The switch box on a rover must show its wiring from outside, and it needs two long side panels a year. Measure x from the panel's middle and y up from the floor it stands on. End panels 5 mm thick, centred at x = ±85.5, have fingers 30 mm long at y = 45, 130 and 210. The base, also 5 mm thick and lying on the floor, has 30 mm fingers at x = ±44. The lid's underside is at y = 244.2; it is held by M3 × 16 screws at x = ±72 through 5 mm of lid, comes off for service, and takes a hand's push on the stop buttons. A terminal strip has M3 screws at x = −53 and 27, y = 171.2. One lead with a 6 mm crimp leaves at x = −28, y = 145.2.

Clear acrylic, 5 mm thick like its neighbours, shows the wiring, and a laser cuts the whole outline with no tooling. The panel is 176 mm long and 244.2 mm high, so it stands on the floor and carries the lid directly.

Three notches at each end and two at the bottom take the fingers of the other panels. They are 30.3 mm long, which leaves 0.3 mm for fitting before the joints are bonded.

The lid is removed often, and threads cut in acrylic would soon strip or crack. So each lid screw runs into a T-shaped slot with a steel M3 nut. The pocket is 5.7 mm wide, so the nut can't turn, and the nut pulls against 6 mm of acrylic. The slot is 12.9 mm deep, enough for the 11 mm of screw below the lid. Two 3.6 mm holes hold the terminal strip, and a 7 mm hole passes the lead with its crimp.

The part in FreeCAD (millimetres):

```python
"""Box side. x runs along the box, y up from the floor."""

import FreeCAD as App
import Part
from FreeCAD import Vector

FLOOR_T = 4.76
FLOOR_Z = 284  # underside of the body
WALL_Z = FLOOR_Z + FLOOR_T
ACRYLIC = 5
BOX_L = 176
BOX_TOP = 538
BOX_H = BOX_TOP - ACRYLIC - WALL_Z
FINGER, FINGER_Z, FINGER_PLAY = 30, (45, 130, 210), 0.3
LID_SCREW = 72
LID_NUT = 8.4
STRIP_AT = (-13, 460)
STRIP_SCREW = 40
LEAD_HOLE = (-28, 434, 7)  # along the box, height, diameter
SIDES = (-1, 1)
CLEARANCE = {3: 3.4, 4: 4.5, 5: 5.5}


def block(x, y, length, height):
    """Block through the sheet, centred on x, y."""
    return Part.makeBox(length, height, ACRYLIC, Vector(x - length / 2, y - height / 2, 0))


side = Part.makeBox(BOX_L, BOX_H, ACRYLIC, Vector(-BOX_L / 2, 0, 0))

cuts = []
for s in SIDES:
    for y in FINGER_Z:
        cuts.append(block(s * (BOX_L - ACRYLIC) / 2, y, ACRYLIC, FINGER + FINGER_PLAY))
    cuts.append(block(s * BOX_L / 4, ACRYLIC / 2, FINGER + FINGER_PLAY, ACRYLIC))
    # T-slots for the lid's nuts
    cuts.append(block(s * LID_SCREW, BOX_H, CLEARANCE[3], 2 * (LID_NUT + 4.5)))
    cuts.append(block(s * LID_SCREW, BOX_H + 2.4 - LID_NUT - 3.6 / 2, 5.7, 3.6))
    cuts.append(Part.makeCylinder(
        1.8, ACRYLIC, Vector(STRIP_AT[0] + s * STRIP_SCREW, STRIP_AT[1] - WALL_Z, 0)))
cuts.append(Part.makeCylinder(
    LEAD_HOLE[2] / 2, ACRYLIC, Vector(LEAD_HOLE[0], LEAD_HOLE[1] - WALL_Z, 0)))

for c in cuts:
    side = side.cut(c)

result = side.removeSplitter()
Part.show(result)
```
